An orbital shaker's table rides on three equal crank shafts with a throw of 5 mm. One design serves all three places, so we need 3,000 a year. The throws must match, or the shafts fight each other.

Heights run from the lower bearing's underside, on the main axis. Two 6001 bearings (bore 12 mm, inner ring 17.1 mm across) sit at 0 to 8 and 24 to 32 mm, with a loose spacer between them. The well around them ends at 36 mm. The table frame's 6001 bearing sits at 74.5 to 82.5 mm on the crank axis; the frame's underside is at 71 mm.

A belt pulley or encoder wheel with a 26 mm bore comes down over the top and rests at 41 mm. Its M5 set screw presses at 51 mm, on the crank pin's side, and must fix its angle. The table pulls with up to 164 N at 500 rpm, and this load turns with the shaft. The space is dry, but a fan blows room air through it.

Matching throws decide the process: C45 steel, turned on two centres, with the bearing seats ground, then blackened. If one shaft takes the whole 164 N, 50.5 mm above the upper bearing's middle, its 12 mm journal sees 8,280 / 169 = 49 MPa.

The load turns with the shaft, so the inner rings may slide on (11.99 mm) and are clamped endwise. Journal and pin each end 0.5 mm inside their bearing, so a washer under an M5 end screw presses on the ring and not on the shaft. The 15 mm necks touch only the inner rings.

A 29 mm collar carries the hub, and a 25.98 mm seat above it centres the hub. The upper neck reaches 5 + 7.5 = 12.5 mm from the main axis. That is inside the hub's 13 mm bore radius, so pulley or wheel passes over it. A flat 12 mm from the axis, toward the pin, sets the hub's angle.

The part in build123d (millimetres):

```python
"""Eccentric. z = 0 is the journal's lower end, 0.5 mm above the lower bearing's underside; the crank pin and the set screw's flat lie toward +x.

The constants that end in _Z are the brief's heights plus 20 mm.
"""

from build123d import *

MIN = (Align.CENTER, Align.CENTER, Align.MIN)
PITCH = {3: 0.5, 4: 0.7, 5: 0.8}
THROW = 5
BORE = 12
RACE_W = 8
JOURNAL_D = BORE - 0.01  # g6: the load turns with the shaft, so the inner rings slide on and the end screws clamp them
DRAW = 0.5
SLIP = 0.02
LOWER_Z = 20
UPPER_Z = 44
COLLAR_Z = 58
CHEEK_Z = 89
CRANK_Z = 94.5
SHAFT_END, PIN_END = LOWER_Z + DRAW, CRANK_Z + RACE_W - DRAW
COLLAR_D, STOP_D, NECK_D, FLAT_X, FLAT_L, SET_Z, TAP_DEPTH = 26, 29, 15, 12, 12, 71, 11
HUB_Z = 61


def tapped(d, depth):
    Hole(d / 2, depth)
    Hole((d - PITCH[d]) / 2, depth + 0.6 * d)


with BuildPart() as part:
    for x, d, low, high in ((0, JOURNAL_D, SHAFT_END, UPPER_Z + RACE_W), (0, NECK_D, UPPER_Z + RACE_W, COLLAR_Z),
                            (0, STOP_D, COLLAR_Z, HUB_Z), (0, COLLAR_D - SLIP, HUB_Z, CHEEK_Z),
                            (THROW, NECK_D, CHEEK_Z, CRANK_Z), (THROW, JOURNAL_D, CRANK_Z, PIN_END)):
        with Locations((x, 0, low - SHAFT_END)):
            Cylinder(d / 2, high - low, align=MIN)
    levels = part.edges().filter_by(GeomType.CIRCLE).group_by(Axis.Z)
    chamfer(levels[0] + levels[-1], 0.5)
    with Locations((FLAT_X, 0, SET_Z - SHAFT_END)):
        Box(5, COLLAR_D, FLAT_L, align=(Align.MIN, Align.CENTER, Align.CENTER), mode=Mode.SUBTRACT)
    with Locations((0, 0, 0), (THROW, 0, PIN_END - SHAFT_END)):
        tapped(5, TAP_DEPTH)

result = part.part
```
